- This part carries a 2.4 kg navigation lidar behind a truck's mast head and closes its tray from below.
- Datum: the rear face of the mast's cross beam (x = 0, rearward), the truck's centre, and the beam's top edge (z = 0).
- Beam: 100 mm high, with clearance holes for M6 at y = ±80 and ±200, z = -48. Screws come from the mast side.
- Cable hole in the beam: 26 mm, at y = 140, z = -36. One grommet passes both walls.
- Lidar: three M6 levelling screws at (x, y) = (36, ±68) and (147, 0). Its seat's underside is at z = -74. The springs on the screws are 25 mm long and squeezed by 2.
- Tray wall: 3 mm thick, outside faces at y = ±284 and x = 161, rear corners of 42 mm outside radius.
- Signal lamp: 24 mm port at (48, 207), four screws on a 64 mm circle, at 80, 170, 260 and 350° from x toward y.
- Indoors; 300 a year.

The springs set the floor's upper face at z = -97. From there one 3 mm S235 sheet can turn up against the beam, so floor and mounting flange are a single piece with a single bend. Laser cutting places the lidar's holes and the cable hole in the same flat blank.

The floor is 562 mm wide and ends at x = 158, which fits it inside the tray wall. Its rear corners have a radius of 39.5 mm against the wall's inside radius of 39, so they don't foul the bend. Welded to the wall, the sheet becomes a shallow box, which is far stiffer than a flat shelf under the lidar.

The upright flange has four 8.75 mm holes for pressed-in M6 nuts. The tray can then be screwed on from the mast side without a spanner inside it. Three 6.6 mm holes take the levelling screws, and the lamp has its port and four 5 mm holes. The part is powder-coated after welding.

The model, in build123d:

```python
"""Tray floor, in the truck's coordinates: the beam's rear face is at x = 274 and its top edge at z = 1983."""

import math
from build123d import *

POST_Y = 284
HEAD_Z = 1983
BEAM_X = 274
TRAY_T, TRAY_X, TRAY_R, TRAY_Z, TRAY_SCREW_Y, TRAY_SCREW_Z = 3, 435, 42, 1883, (-200, -80, 80, 200), 1935
LIDAR_X = 355
LIDAR_Z = 1915
SEAT_FEET = [(-45, -68), (-45, 68), (66, 0)]
X = Vector(1, 0, 0)
Z = Vector(0, 0, 1)
CUT = Mode.SUBTRACT


def aim(point, way, across=None):
    """A place at point whose z axis looks along way."""
    return Location(Plane(origin=point, z_dir=way, x_dir=across))


def circle(diameter, angles):
    return [(diameter / 2 * math.cos(math.radians(a)), diameter / 2 * math.sin(math.radians(a))) for a in angles]


def peg(d, z0, z1, *places, mode=Mode.ADD):
    """Round bars from z0 to z1 along the z axis of each place."""
    with Locations(*[(p if isinstance(p, Location) else Pos(*p)) * Pos(0, 0, (z0 + z1) / 2) for p in places or [(0, 0)]]):
        Cylinder(d / 2, abs(z1 - z0), mode=mode)


def track(start, heading, steps, left=0):
    """Edges of a line of straights (a length) and arcs (angle, radius), shifted to its left."""
    way = X.rotate(Axis.Z, heading)
    at, edges = Vector(*start) + Z.cross(way) * left, []
    for step in steps:
        if isinstance(step, tuple):
            centre = at + Z.cross(way) * (math.copysign(step[1], step[0]) - left)
            edges.append(Edge.make_three_point_arc(*[centre + (at - centre).rotate(Axis.Z, step[0] * k / 2) for k in range(3)]))
            way = way.rotate(Axis.Z, step[0])
        else:
            edges.append(Edge.make_line(at, at + way * step))
        at = edges[-1] @ 1
    return edges


def strip(path, t, left=0):
    """Section of a bent sheet of thickness t that lies on the left of a track."""
    a, b = track(*path, left), track(*path, left + t)
    return Face(Wire([*a, Edge.make_line(a[-1] @ 1, b[-1] @ 1), *b, Edge.make_line(b[0] @ 0, a[0] @ 0)]))


def bent(path, t, w0, w1, plane=Plane.XY, left=0):
    extrude(plane.offset(w0) * strip(path, t, left), amount=w1 - w0, dir=plane.z_dir)


LIDAR_SOCKET_Z = 32
LIDAR_WAY = (140, LIDAR_Z + LIDAR_SOCKET_Z, 26)  # its grommet passes the M12 plug
TRAY_IN, TRAY_PORT = POST_Y - TRAY_T, (322, 207)
TRAY_FLOOR_PATH = (BEAM_X, HEAD_Z - 6), -90, [HEAD_Z - 6 - TRAY_Z - 2 * TRAY_T, (90, 2 * TRAY_T), TRAY_X - BEAM_X - 3 * TRAY_T]
CLINCH_HOLE = 8.75

with BuildPart() as floor:
    bent(TRAY_FLOOR_PATH, TRAY_T, -TRAY_IN, TRAY_IN, Plane.XZ)
    fillet(floor.edges().filter_by(Axis.Z).group_by(Axis.X)[-1], TRAY_R - TRAY_T + 0.5)
    peg(CLINCH_HOLE, 0, TRAY_T, *[aim((BEAM_X, y, TRAY_SCREW_Z), X) for y in TRAY_SCREW_Y], mode=CUT)
    peg(LIDAR_WAY[2], 0, TRAY_T, aim((BEAM_X, *LIDAR_WAY[:2]), X), mode=CUT)
    peg(6.6, TRAY_Z, TRAY_Z + TRAY_T, *[(LIDAR_X + x, y) for x, y in SEAT_FEET], mode=CUT)
    peg(24, TRAY_Z, TRAY_Z + TRAY_T, TRAY_PORT, mode=CUT)  # seat for a signal lamp
    peg(5, TRAY_Z, TRAY_Z + TRAY_T, *[(TRAY_PORT[0] + x, TRAY_PORT[1] + y) for x, y in circle(64, (80, 170, 260, 350))], mode=CUT)

result = floor.part
```
